Subject: upper housing of a plug-in drone battery, 100,000 a year.

z = 0 is the battery's underside. A separate closure takes the lowest 3.5 mm and is joined for good. The craft's well is 11.2 x 54.4 at z = 0 and narrows by 0.6 degrees a side to a roof at 29.9. Both its corners at +x are filled at 45 degrees, with legs of 2.9.

Inside go two pouches, together 7.7 wide, from y = -19 to 24 and up to z = 28.3, with their edges rounded by 1. They swell with age. Ahead of them stands a board 8.2 wide with its front face at y = -21. On it is a socket of 6.2 x 3 x 4.3, centred at y = -22.5, with its mouth at z = 29.7.

A spring tongue 7.4 wide, with its top at z = 3.3 and its tip at x = 5.1, must catch the case. It yields 2.3 outward. The well has room for this out to x = 6.7, 7.8 wide, up to z = 8.9.

In a crash the cells push forward with 17 N. UL 94 V-0 applies.

Room for the cells decides the walls. The outside follows the well with 0.2 mm of play, starting from 10.8 x 54 at the datum, and 0.9 mm walls leave 8.4 mm inside at the narrow top. The pouches need 7.7, so they can swell by 9 %. Over their upper edges 0.5 mm remains. A grade of ABS that holds V-0 at 0.9 mm, injection moulded, meets the flame rule and can be welded to a closure of the same plastic. The well's own taper serves as the mould's draft.

Both +x corners are cut by 2.8 mm, so the well refuses a battery that is turned round.

Two ribs run down inside, one on each side of the socket, and stand 0.05 mm from the board's face at the top, a little more below. They take the cells' 17 N, which would otherwise land on the socket's solder joints.

On the +x side a lug stands out 1.1 mm, 7.0 wide. Its long 15 degree ramp moves the tongue aside gently and doesn't jam it. Its flat underside, at z = 3.5, then rests on the tongue. The socket's mouth stands in an opening of 6.3 x 3.3 in the roof.

The model, in build123d:

```python
"""Battery case, with z = 0 at the battery's underside. PACK_Z, CASE_Z, PACK_TOP and the z of pack_section count from the craft's floor, 6.5 lower; the shift takes this off again."""

import math
from build123d import *

CORE_DRAFT = 0.6  # degrees a side, on the walls and the ribs
FIT = 0.15
PACK_W, PACK_L, PACK_Z, CAP_H, PACK_H, PACK_WALL = 10.8, 54, 6.5, 3.5, 29.7, 0.9
KEY_CORNER, PLAIN_CORNER, PACK_PLAY = 2.8, 0.3, 0.2
LUG, LUG_H = 1.1, 5  # on the case's rim, for the release's tongue; its ramp is long, so that it doesn't jam the release
CONTACT_Y = -22.5
BOARD_RIB_X = 3.25
PACK_SOCKET = (6.2, 3, 4.3)
LATCH_W = 7.4
CASE_Z, PACK_TOP = PACK_Z + CAP_H, PACK_Z + PACK_H
PACK_BOARD_Y = CONTACT_Y + PACK_SOCKET[1] / 2  # its front face


def slant(length, degrees):
    return length * math.tan(math.radians(degrees))


def level(z):
    return Plane.XY.offset(z)


def pack_section(grow, z, shift=0.0):
    """The cartridge's outline at z, grown all round. Two corners are cut and two square, so that it is refused at the mouth if it is turned round."""
    x, y = (size / 2 + grow - slant(z - PACK_Z, CORE_DRAFT) for size in (PACK_W, PACK_L))
    key, plain = (max(corner + 0.59 * grow, PLAIN_CORNER) for corner in (KEY_CORNER, PLAIN_CORNER))
    with BuildSketch(level(z + shift)) as section:
        Polygon((x, y - key), (x - key, y), (plain - x, y), (-x, y - plain), (-x, plain - y), (plain - x, -y), (x - key, -y), (x, key - y), align=None)
    return section.sketch.face()


def pack_prism(grow, z0, z1, shift=0.0):
    return Solid.make_loft([pack_section(grow, z, shift).outer_wire() for z in (z0, z1)], ruled=True)


with BuildPart() as case:
    add(pack_prism(0, CASE_Z, PACK_TOP, -PACK_Z))
    chamfer(case.edges().group_by(Axis.Z)[-1], 0.25)
    add(pack_prism(-PACK_WALL, CASE_Z, PACK_TOP - PACK_WALL, -PACK_Z), mode=Mode.SUBTRACT)
    with BuildSketch(level(PACK_H - PACK_WALL)):  # ribs that the board bears on, and with it the cells in a crash
        with Locations((0, PACK_BOARD_Y - 0.75)), GridLocations(2 * BOARD_RIB_X + 1.6, 0, 2, 1):
            Rectangle(1.6, 1.4)
    extrude(amount=CAP_H + PACK_WALL + 1 - PACK_H, taper=CORE_DRAFT)
    with BuildSketch(Plane.XZ):  # the lug's ramp pushes the release's tongue aside, and its underside rests on it
        with Locations((PACK_W / 2, CAP_H)):
            Polygon((-0.3, 0), (LUG, 0), (LUG, 0.5), (-0.1, LUG_H), (-0.3, LUG_H), align=None)
    extrude(amount=LATCH_W / 2 - PACK_PLAY, both=True)
    with Locations((0, CONTACT_Y, PACK_H)):
        Box(PACK_SOCKET[0] + 0.1, PACK_SOCKET[1] + 2 * FIT, 3 * PACK_WALL, mode=Mode.SUBTRACT)

result = case.part
```
